A header feeds acid to three tools. This valve body lets one branch be shut by hand and rinsed while the header stays open.

Datum: valve axis in the tubes' plane.

- Hydrofluoric acid, peroxide or ammonia water, 6 bar, 15 to 40 °C; no metal contact. Header 60 l/min, branch 20 l/min.
- Left: 1 inch flare, 1-7/16-12, tip at 76 mm. Right: bare 25.4 mm PFA tube, end at 27 mm, permanent.
- Up: 3/4 inch flare, 1-20 UNEF, tip at 69 mm. Down: 3/8 inch flare, 5/8-20, tip at 101 mm, 5.5 mm forward.
- Diaphragm: 19 mm plug, shut 15 mm forward, lift 4 mm; 56 mm rim, 24 mm forward, with a 2.05 mm tongue on 51 mm diameter.
- Clamp ring: 58 mm, stops 27.5 mm forward.
- Bonnet: 29 mm forward; four M4 tie screws at ±28, ±17 mm into bars behind carry 1,060 N.
- Rinse stem: 10 mm, M20 × 1 gland, 52 mm down; the gland's M3 lock screw 67 mm down.
- Base: 19 mm behind; four M4 screws from behind at ±16 mm, 24 mm up and 62 mm down.
- 120 a year.

Other branches must keep flowing when this one is shut, so the header is a straight 20 mm bore from left to right. At 60 l/min it carries 1,000 cm³/s / 314 mm² = 3.2 m/s.

The seat opens forward from that bore: 15 mm wide, with a raised land out to 19 mm for the plug. At 20 l/min the liquid passes it at 1.9 m/s, then leaves the 46 mm chamber by a 10 × 18 mm passage to the upper port. Fed this way, the chamber lies on the branch side once the valve shuts.

A slanted 4 mm drilling leads from the chamber to under the rinse seat. The rinse port leaves above that seat, so the stem's seal is wetted only during rinsing.

The body is PFA, which stands all three liquids and fuses to the right-hand tube in a 6 mm deep socket. For 120 a year I mill it from block and turn the ports rather than build a mould. The tie screws pass right through, because threads in PFA would creep under their constant pull.

CAD program (CadQuery, mm):

```python
"""Isolator body. From the valve's axis in the tubes' plane x points right, y up and z forward; heights run along z."""

import math
import cadquery as cq

CLEARANCE = {3: 3.4, 4: 4.5, 5: 5.5, 6: 6.6}  # ISO 273 holes, by the screw's thread
LINE_Y = 170
PANEL_Y = 195
FLARE_1 = dict(tube=25.4, bore=20, nose=27.5, nose_l=10, thread=36.51, thread_l=28, neck=33)  # 1 inch heavy-wall PFA tube
FLARE_34 = dict(tube=19.05, bore=16, nose=20.5, nose_l=9, thread=25.4, thread_l=12, neck=23.5)  # 3/4 inch PFA tube
FLARE_38 = dict(tube=9.53, bore=6, nose=10.5, nose_l=8, thread=15.88, thread_l=10, neck=13.5)  # 3/8 inch PFA tube
NOSE_CHAMFER = 1.5
SOCKET_L, FUSION_FIT = 6, 0.1  # the right-hand tube is fused into a socket in the body's side, which is so much tighter
HEADER_TIP = 76
BRANCH_TIP = 69
BLEED_TIP = 101
BASE_Z, BASE_T = LINE_Y - PANEL_Y, 6
BODY_BACK, BODY_FACE = BASE_Z + BASE_T, 29
BASE_TAP = 15
RIM_Z = 26  # dry side of the diaphragm's rim
SEAT_BORE = 15
SEAT_D = 19
SEAT_Z = 15
CHAMBER_D = 46
CHAMBER_Z = 13
PASSAGE_AT, PASSAGE_W, PASSAGE_L = 17.5, 10, 18  # from the chamber down to the outlet
BORE_FLOOR, OUTLET_BORE_END = -FLARE_34["bore"] / 2 - 1, PASSAGE_AT - 2  # the ways end so far under and short of the valve's middle
DIAPHRAGM_D, RIM_T, TONGUE_D, TONGUE_W, TONGUE_H = 56, 2, 51, 2, 2
RIM_RING_H = 1.5
CLAMP_SEAT_Z = RIM_Z + RIM_RING_H  # the clamp ring stops on this step, which sets the squeeze of the diaphragm's rim and of the O-ring on it
CORNER_R = 5.5  # inside corners of bodies and bonnets
BODY_W, SPINE_W, SPINE_TOP, SHOULDER_TOP, SHOULDER_BOTTOM, SPINE_BOTTOM = 66, 44, 31, 22, -62, -75
BODY_CHAMFER = 2
TIE_X, TIE_Y = 28, 17  # tie screws from the front, tightened to 0.7 N m
TIE_BOLTS = [(x, y) for y in (TIE_Y, -TIE_Y) for x in (-TIE_X, TIE_X)]
CLAMP_D = 58
HAND_BOLTS = [(x, y) for y in (24, -62) for x in (-16, 16)]  # base to body
BLEED_Y, BLEED_PORT_Z = -52, 5.5
BOTTOM_BORE_END = BLEED_Y - 3  # the port leaves over the seat, so that the stem's seal lies on the waste side
BLEED_BORE = 10
BLEED_SEAT = 4
BLEED_SEAT_Z = 2
BLEED_FLOOR = -9
BLEED_WAY_FROM, BLEED_WAY_SLOPE, BLEED_WAY_L = (0, -CHAMBER_D / 2, 14), 36, 36  # slanted drilling from the main chamber to under the seat
BLEED_WAY = (0, -math.cos(math.radians(BLEED_WAY_SLOPE)), -math.sin(math.radians(BLEED_WAY_SLOPE)))
GLAND_THREAD = 20
GLAND_PITCH = 1
GLAND_FLOOR = 15
GLAND_TAP_Z = 17
LOCK_AT = 15
LOCK_TAP = 8
BLEED_SEAT_MOUTH, BLEED_LEAD_IN = BLEED_SEAT + 1, BLEED_BORE + 1.5


def revolved(*points):
    """A closed outline of radii and heights, revolved about z."""
    return cq.Workplane("XZ").polyline(points).close().revolve(360, (0, 0, 0), (0, 1, 0))


def pointing(origin, way):
    """A plane whose z runs along way."""
    return cq.Plane(origin=origin, xDir=None, normal=way)


def drilling(place, diameter, depth):
    """A round tool from the place's origin down its z."""
    return cq.Workplane(place).circle(diameter / 2).extrude(-depth)


def flare_cone(flare):
    """Radius plus height of the nose's 45 degree sealing cone."""
    return flare["nose"] / 2 - NOSE_CHAMFER


def flare_port(flare, length, place):
    """Neck, thread and nose of a male flare port, not yet bored."""
    nose, thread, neck = flare["nose"] / 2, flare["thread"] / 2, flare["neck"] / 2
    start, end = -flare["nose_l"], -flare["nose_l"] - flare["thread_l"]
    port = revolved((0, 0), (flare_cone(flare), 0), (nose, -NOSE_CHAMFER), (nose, start),
                    (thread - 1, start), (thread, start - 1), (thread, end),
                    (neck, end), (neck, -length), (0, -length))
    return cq.Workplane(obj=port.val().moved(place.location))


def valve_chamber():
    """The room in a body: seat bore, chamber round the raised seat, rim groove, and the passage to the outlet."""
    rim, groove = RIM_Z - RIM_T, RIM_Z - RIM_T - TONGUE_H
    inner, outer = (TONGUE_D - TONGUE_W) / 2, (TONGUE_D + TONGUE_W) / 2
    room = revolved((0, BORE_FLOOR), (SEAT_BORE / 2, BORE_FLOOR), (SEAT_BORE / 2, SEAT_Z), (SEAT_D / 2, SEAT_Z),
                    (SEAT_D / 2, CHAMBER_Z), (CHAMBER_D / 2, CHAMBER_Z), (CHAMBER_D / 2, rim), (inner, rim), (inner, groove),
                    (outer, groove), (outer, rim), (DIAPHRAGM_D / 2, rim), (DIAPHRAGM_D / 2, CLAMP_SEAT_Z),
                    (CLAMP_D / 2, CLAMP_SEAT_Z), (CLAMP_D / 2, BODY_FACE), (0, BODY_FACE))
    passage = (
        cq.Workplane("XY", origin=(0, PASSAGE_AT, BORE_FLOOR))
        .slot2D(PASSAGE_L, PASSAGE_W)
        .extrude(CHAMBER_Z - BORE_FLOOR)
    )
    return room.union(passage)


def chamfered_block(width, top, bottom):
    """One bar of the body's cross, over its full thickness."""
    return (
        cq.Workplane("XY", origin=(0, (top + bottom) / 2, BODY_BACK))
        .rect(width, top - bottom)
        .extrude(BODY_FACE - BODY_BACK)
        .edges("|Z")
        .chamfer(BODY_CHAMFER)
    )


def is_inside_corner(edge):
    """Whether an upright edge lies where the shoulders meet the spine."""
    at = edge.Center()
    return abs(at.x) < SPINE_W / 2 + 1 and SHOULDER_BOTTOM - 1 < at.y < SHOULDER_TOP + 1


def level(z):
    """A workplane at height z."""
    return cq.Workplane("XY", origin=(0, 0, z))


# The cross-shaped body
body = (
    chamfered_block(BODY_W, SHOULDER_TOP, SHOULDER_BOTTOM)
    .union(chamfered_block(SPINE_W, SPINE_TOP, SPINE_BOTTOM))
    .edges("|Z")
    .filter(is_inside_corner)
    .fillet(CORNER_R)
)

# Ports
header_port = pointing((-HEADER_TIP, 0, 0), (-1, 0, 0))
top_port = pointing((0, BRANCH_TIP, 0), (0, 1, 0))
bottom_port = pointing((0, -BLEED_TIP, BLEED_PORT_Z), (0, -1, 0))
right_side = pointing((BODY_W / 2, 0, 0), (1, 0, 0))
body = (
    body
    .union(flare_port(FLARE_1, HEADER_TIP - BODY_W / 2, header_port))
    .union(flare_port(FLARE_34, BRANCH_TIP - SPINE_TOP, top_port))
    .union(flare_port(FLARE_38, BLEED_TIP + SPINE_BOTTOM, bottom_port))
    .cut(drilling(header_port, FLARE_1["bore"], HEADER_TIP + BODY_W / 2))  # the header runs right through
    .cut(drilling(right_side, FLARE_1["tube"] - FUSION_FIT, SOCKET_L))
    .cut(drilling(top_port, FLARE_34["bore"], BRANCH_TIP - OUTLET_BORE_END))
    .cut(drilling(bottom_port, FLARE_38["bore"], BLEED_TIP + BOTTOM_BORE_END))
)

# The chamber lies on the side that is shut off; it opens to the outlet and, by the bleed valve, to the bottom port
body = body.cut(valve_chamber())

# Bleed valve
body = (
    body
    .copyWorkplane(level(BODY_FACE))
    .pushPoints([(0, BLEED_Y)])
    .cboreHole(GLAND_THREAD - GLAND_PITCH, GLAND_THREAD, BODY_FACE - GLAND_TAP_Z, BODY_FACE - GLAND_FLOOR)
    .copyWorkplane(level(GLAND_FLOOR))
    .pushPoints([(0, BLEED_Y)])
    .cskHole(BLEED_BORE, BLEED_LEAD_IN, 90, GLAND_FLOOR - BLEED_SEAT_Z)
    .copyWorkplane(level(BLEED_SEAT_Z))
    .pushPoints([(0, BLEED_Y)])
    .cskHole(BLEED_SEAT, BLEED_SEAT_MOUTH, 90, BLEED_SEAT_Z - BLEED_FLOOR)
    .copyWorkplane(level(BODY_FACE))
    .pushPoints([(0, BLEED_Y - LOCK_AT)])
    .hole(3, LOCK_TAP)
    .cut(cq.Workplane(pointing(BLEED_WAY_FROM, BLEED_WAY)).circle(BLEED_SEAT / 2).extrude(BLEED_WAY_L, both=True))
)

# Screws
body = (
    body
    .copyWorkplane(level(BODY_FACE))
    .pushPoints(TIE_BOLTS)
    .hole(CLEARANCE[4])
    .cut(level(BODY_BACK).pushPoints(HAND_BOLTS).circle(4 / 2).extrude(BASE_TAP))
)

result = body
```
